- Purpose: carry the thrust of a small air piston to the link that shuts a gripper's finger.
- Datum: the piston's front shoulder; distances run forward, with the piston at rest.
- Piston: M5 stud, 11 mm long, screwed in last.
- Barrel: a plain aluminium 9 mm bore from 22.5 to 58.5 mm, which guides this part; ahead of that the bore is 10 mm. There is no room for a bush.
- Return spring: 9.4 mm inside diameter, around the part from 0 to 22.5 mm.
- Link: 2.5 mm thick, 5 mm eye, on a 2.5 x 8 mm pin at 49 mm. It leans 12 degrees when the finger is shut, and most, 13 degrees, when the finger is 20 degrees short of that, where a thick runner can stop it.
- 68 N of push, 10 N of pull, 10.6 mm of stroke every 40 s for three shifts.
- Greased once, without silicone. 160 a year.

With no bush, the rod itself must be the bearing, so I turn it from acetal, which slides well on greased aluminium. It's 8.9 mm in diameter and 53 mm long: 0.1 mm of play in the barrel and 0.5 mm inside the spring. The leaning link pushes it sideways with up to 68 x tan 13° = 16 N, little for 36 mm of guide.

The front is slotted 2.7 mm wide for the link. The slot starts 45.5 mm from the piston, 1 mm behind the link's eye, and is open to both sides so that the link can lean. The pin's hole is reamed to 2.48 mm and grips it; the bores around the rod stop it from walking out. On the acetal it presses with 68 / (2.5 x 5.3) = 5 MPa.

The M5 thread at the rear is 12.5 mm deep, so the stud's shoulder seats before its tip touches. Thrust passes through that shoulder, and the thread only carries the pull.

CAD program (build123d, mm):

```python
"""Piston rod. z runs forward along its axis; the piston's front shoulder, the brief's datum, lies at z = -38."""

from math import cos, radians, sin, sqrt, tan
from typing import NamedTuple
from build123d import *

G18, G18_PITCH, G18_DRILL = 9.728, 0.907, 8.8  # ISO 228 G1/8
PITCH = {3: 0.5, 4: 0.7, 5: 0.8, 6: 1.0, G18: G18_PITCH}
PIN_PRESS = 0.02
PIN_LEAD = 0.3  # chamfer at the mouth of the M5 thread
ROD_BORE = 9
ROD = 8.9
PISTON_FRONT = -38
ROD_END = 15
PISTON_STUD = 11  # M5, into the rod: rod, link and finger are pinned together on the bench and go in from the front
PIVOT = (3.5, 38.5)
CRANK = 8
CRANK_OPEN = 250
LINK_LENGTH = 20
LINK_PIN = 2.5
LINK_GAP = 2.7
ROD_SLOT_FLOOR = 7.5


def heel(swing):
    """Where the link's upper pin lies with the finger swung so far shut."""
    return PIVOT[0] + CRANK * cos(radians(CRANK_OPEN - swing)), PIVOT[1] + CRANK * sin(radians(CRANK_OPEN - swing))


def rod_pin(swing):
    x, z = heel(swing)
    return z - sqrt(LINK_LENGTH**2 - x**2)


ROD_PIN = rod_pin(0)
Y = Vector(0, 1, 0)
Z = Vector(0, 0, 1)
ON = (Align.CENTER, Align.CENTER, Align.MIN)
CUT = Mode.SUBTRACT


class Drilled(NamedTuple):
    """A hole from a point on a face. kind: drill (pointed), flat, or ream or tap (over `length`)."""

    at: tuple
    along: Vector
    d: float
    depth: float
    kind: str = "drill"
    length: float = 0
    lead: float = 0
    pitch: float = 0
    point: float = 140

    @property
    def step(self):
        return self.pitch or PITCH[self.d]

    @property
    def pilot(self):
        if self.kind == "tap":
            return G18_DRILL if self.d == G18 else round(self.d - self.step, 2)
        return round(20 * (self.d - {"ream": 0.1 if self.d < 4 else 0.2}.get(self.kind, 0))) / 20


def tapped(at, along, d, length, depth=None, pitch=0, lead=0.0):
    return Drilled(at, along, d, depth or length, "tap", length, lead, pitch)


def reamed(at, along, d, length, depth=None, lead=0.0):
    return Drilled(at, along, d, depth or length, "ream", length, lead)


def outline(points, plane=Plane.XY):
    """A closed sketch through points (u, v), or (u, v, radius) where the corner is round."""
    with BuildSketch(plane) as sketch:
        with BuildLine():
            Polyline(*[p[:2] for p in points], close=True)
        make_face()
        for u, v, radius in (p for p in points if len(p) == 3):
            fillet(sketch.vertices().sort_by_distance((u, v, 0))[0], radius)
    return sketch.sketch


def turn(points, at=(0, 0, 0), along=Z, mode=Mode.ADD):
    """Revolves a half section (radius, height) about an axis."""
    seat = Plane(at, z_dir=along)
    revolve(outline(points, Plane(origin=at, x_dir=seat.x_dir, z_dir=-seat.y_dir)), Axis(at, along), mode=mode)


def drill(holes):
    for h in holes:
        r, core = h.d / 2, h.pilot / 2
        mouth = [(0, 0), (r + h.lead, 0), (r, h.lead)] if h.lead else [(0, 0), (r, 0)]
        wall = [(r, h.length), (core, h.length), (core, h.depth)] if 0 < h.length < h.depth else [(r, h.depth)]
        point = 0 if h.kind == "flat" or h.length == h.depth else core / tan(radians(h.point / 2))
        turn(mouth + wall + [(0, h.depth + point)], h.at, h.along, CUT)


ROD_SHAPE = [(ROD / 2 - 0.4, PISTON_FRONT), (ROD / 2, PISTON_FRONT + 0.4), (ROD / 2, ROD_END - 0.4), (ROD / 2 - 0.4, ROD_END)]
ROD_THREAD = tapped((0, 0, PISTON_FRONT), Z, 5, PISTON_STUD + 1.5, PISTON_STUD + 4.5, lead=PIN_LEAD)
ROD_HOLES = [reamed((0, -ROD / 2, ROD_PIN), Y, LINK_PIN - PIN_PRESS, ROD)]  # the bores round the rod keep this pin in

with BuildPart() as piston_rod:
    turn([(0, PISTON_FRONT), *ROD_SHAPE, (0, ROD_END)])
    with Locations((0, 0, ROD_SLOT_FLOOR)):
        Box(ROD_BORE, LINK_GAP, ROD_END, align=ON, mode=CUT)
    drill([ROD_THREAD, *ROD_HOLES])

result = piston_rod.part
```
